This wheel's teeth sit low, but the pinion it drives sits high, because a fixed post fills the space between. Heights are from the deck's floor, all on the wheel's axis unless I say otherwise.

- Post: 6.4 across at the floor, tapering slightly, up to 5.45.
- Its pinion: steel, 12 teeth, module 0.3, shifted +0.4. The lower end, 5.5 to 7.3, has teeth turned down to 3.9 across, with a shoulder at 7.3.
- Driver, on an axis 8.4 away: hardened steel, 11 teeth, module 0.3, 20°, shifted +0.4, from 1.4 to 3.25. Tooth force 25 N in a stall.
- On that same axis, a 14.2 wheel ends at 1.4, a 6.9 pinion runs from 3.3 to 7.6, and a 13.6 wheel starts at 7.6.

It turns at about 1,300 rpm and reverses often. We need 20,000 a year.

Low teeth and a high pinion with a post between them make this a hat. The toothed brim has 45 teeth and is 1.5 wide. The crown is 9.0 across and 5.7 high overall, bored to 7.0. That leaves 0.3 round the post and 0.45 to the neighbouring 6.9 pinion, with 1.0 of wall.

A 1.6 web closes the crown. Its broached hole follows the pinion's stub teeth and is 0.03 tight on their 3.9, so it centres the pinion and takes torque on the flanks.

I choose 7075-T6, hard anodised, for low inertia. It is turned, broached and hobbed, with the teeth cut 0.025 thinner for the coat. The broached hole is plugged during anodising and stays bare: a coat there would make it 0.055 tight instead of 0.03. The flanks are the limit: 25 / cos 20° = 27 N on a 1.5 width gives about 860 MPa of contact pressure in a stall, slightly over the 840 where the alloy yields. Long stalls must be tested.

CAD program (CadQuery, mm):

```python
"""Second wheel. Its z = 0 is the brim's underside, 1.6 above the deck's floor.

The constants that end in _Z or _TOP are heights from the case's bottom, 23.2 below the deck's floor.
"""

import math
import cadquery as cq

LEAD_IN = 0.3


class Teeth:
    def __init__(self, module, count, shift, thinning, coat=0):
        self.module = module
        self.count = count
        self.shift = shift
        self.thinning = thinning
        self.coat = coat


PRESSURE_ANGLE = 20
SHIFT = 0.4  # in modules, as is a tooth's thinning, which gives the backlash
ANODISE = 0.025  # by which hard anodising thickens an aluminium tooth


def involute(angle):
    return math.tan(angle) - angle


WHEEL_2 = Teeth(0.3, 45, -SHIFT, 0.05, ANODISE)
PINION_2 = Teeth(0.3, 12, SHIFT, 0.04)


def tip_r(teeth):
    return teeth.module * (teeth.count / 2 + 1 + teeth.shift)


def root_r(teeth):
    return tip_r(teeth) - 2.25 * teeth.module


END_PLAY = 0.05
WHEEL_2_Z, WHEEL_2_H = 24.8, 1.5
HAT_D, HAT_BORE, HAT_H, HAT_WEB = 9.0, 7.0, 5.7, 1.6
POST_TOP = 28.65
COVER_BUSH_Z = 33.3


class Pinion:
    def __init__(self, teeth, length, stub_d, stub_l, pilot, press):
        self.teeth = teeth
        self.length = length
        self.stub_d = stub_d
        self.stub_l = stub_l
        self.pilot = pilot
        self.press = press


ALUMINIUM_PRESS = 0.03
GEAR_2_Z = POST_TOP + END_PLAY
GEAR_3_TOP = COVER_BUSH_Z - END_PLAY
SECOND = Pinion(PINION_2, GEAR_3_TOP - GEAR_2_Z, 3.9, WHEEL_2_Z + HAT_H - GEAR_2_Z, 3.25, ALUMINIUM_PRESS)


def polar(r, angle):
    return r * math.cos(angle), r * math.sin(angle)


def half_tooth(teeth, r):
    """Half the angle that an involute tooth spans at radius r."""
    pressure = math.radians(PRESSURE_ANGLE)
    there = math.acos(min(1, teeth.module * teeth.count / 2 * math.cos(pressure) / r))
    thickness = math.pi / 2 + 2 * teeth.shift * math.tan(pressure) - teeth.thinning - teeth.coat / teeth.module
    return thickness / teeth.count + involute(pressure) - involute(there)


def gear_outline(teeth):
    """Involute teeth with round roots; the first tooth points along +X."""
    pitch, tip, foot = 2 * math.pi / teeth.count, tip_r(teeth), root_r(teeth) + 0.25 * teeth.module
    radii = [foot + (tip - foot) * k / 4 for k in range(5)]
    outline = cq.Workplane("XY").moveTo(*polar(foot, -half_tooth(teeth, foot)))
    for k in range(teeth.count):
        rising = [polar(r, k * pitch - half_tooth(teeth, r)) for r in radii]
        falling = [polar(r, k * pitch + half_tooth(teeth, r)) for r in reversed(radii)]
        outline = (
            outline.spline(rising)
            .threePointArc(polar(tip, k * pitch), falling[0])
            .spline(falling)
            .threePointArc(
                polar(root_r(teeth), (k + 0.5) * pitch),
                polar(foot, (k + 1) * pitch - half_tooth(teeth, foot)),
            )
        )
    return outline.close()


def stub_hole(pinion):
    """The broached hole that grips a pinion's stub teeth. Its slots follow their flanks and their round tips, on which the wheel is centred."""
    teeth, inner, outer = pinion.teeth, pinion.pilot / 2, (pinion.stub_d - pinion.press) / 2
    pitch, middle = 2 * math.pi / teeth.count, (inner + outer) / 2
    hole = cq.Workplane("XY").moveTo(*polar(inner, -half_tooth(teeth, inner)))
    for k in range(teeth.count):
        hole = (
            hole.threePointArc(
                polar(middle, k * pitch - half_tooth(teeth, middle)),
                polar(outer, k * pitch - half_tooth(teeth, outer)),
            )
            .threePointArc(polar(outer, k * pitch), polar(outer, k * pitch + half_tooth(teeth, outer)))
            .threePointArc(
                polar(middle, k * pitch + half_tooth(teeth, middle)),
                polar(inner, k * pitch + half_tooth(teeth, inner)),
            )
            .lineTo(*polar(inner, (k + 1) * pitch - half_tooth(teeth, inner)))
        )
    return hole.close()


hat = cq.Workplane("XY").circle(HAT_D / 2).extrude(HAT_H).edges(">Z").chamfer(LEAD_IN)
bore = cq.Workplane("XY").circle(HAT_BORE / 2).extrude(HAT_H - HAT_WEB)

result = (
    gear_outline(WHEEL_2)
    .extrude(WHEEL_2_H)
    .union(hat)
    .cut(bore)
    .cut(stub_hole(SECOND).extrude(HAT_H))
)
```
